Two motor cables, 12 mm and 6 mm thick, leave a cast-iron pocket through the gap between the pocket's upper inner corner and the gearbox in it. They need something to hold them off the metal.

From the gearbox axis, the pocket's side wall stands 68 mm away and its roof 75 mm up. They meet in a 15 mm radius. The gearbox's corner facing them is round, 66 mm from the axis, with an 18 mm wide screw groove down its middle.

The part must stay in by itself and come out by hand, because the cables' plugs pass the same gap. The plugs are moulded on, so the cables cannot be threaded through. There is slight vibration, a dry hall and 5 to 40 °C. It need not seal. Quantity: three per robot, 600 a year, with no mould.

Without a mould, the simplest soft part is one cut from sheet. I take 10 mm EPDM and cut it by water jet; a laser would char rubber this thick and leave its edges sooty and tapered.

The outline copies the gap but is 1 mm oversize against wall, roof and gearbox. It reaches 69 mm sideways and 76 mm up, and its hollow side has a 65 mm radius. That squeeze wedges it in place without screws, and a pull brings it out.

The hole is 17 mm. Side by side the cables measure 18 mm, so the rubber grips them. The hole's centre lies 55.5 mm to the side and 56 mm up, which leaves about 5 mm of rubber toward both the wall and the gearbox. After cutting, a knife slit from the edge to the hole lets the cables in from the side.

The model, in FreeCAD:

```python
"""Grommet. Wedged between pocket and gearbox; with it pulled out, the motor's plugs pass the corner. The knife slit to its hole is left out"""

import FreeCAD as App
import Part
from FreeCAD import Vector

SHOULDER_R, SHOULDER_DROP = 200, 183
POCKET_Y = (-267, -132)
POCKET_Z = (-251, -108)
POCKET_CORNER = 15
GEARBOX_D = 132
LOOM_D = 17
GROMMET_AT = (-55.5, 56)
GROMMET_T = 10
GROMMET_TIGHT = 1

wall, roof, edge = -SHOULDER_R - POCKET_Y[1] - GROMMET_TIGHT, POCKET_Z[1] + SHOULDER_DROP + GROMMET_TIGHT, 35

grommet = Part.makeBox(-edge - wall, roof - edge, GROMMET_T, Vector(wall, edge, 0))
corner = [e for e in grommet.Edges if e.CenterOfMass.isEqual(Vector(wall, roof, GROMMET_T / 2), 1e-4)]
grommet = grommet.makeFillet(POCKET_CORNER + GROMMET_TIGHT, corner)

grommet = grommet.cut(Part.makeCylinder(GEARBOX_D / 2 - GROMMET_TIGHT, GROMMET_T))
grommet = grommet.cut(Part.makeCylinder(LOOM_D / 2, GROMMET_T, Vector(*GROMMET_AT, 0)))

result = grommet
Part.show(result)
```
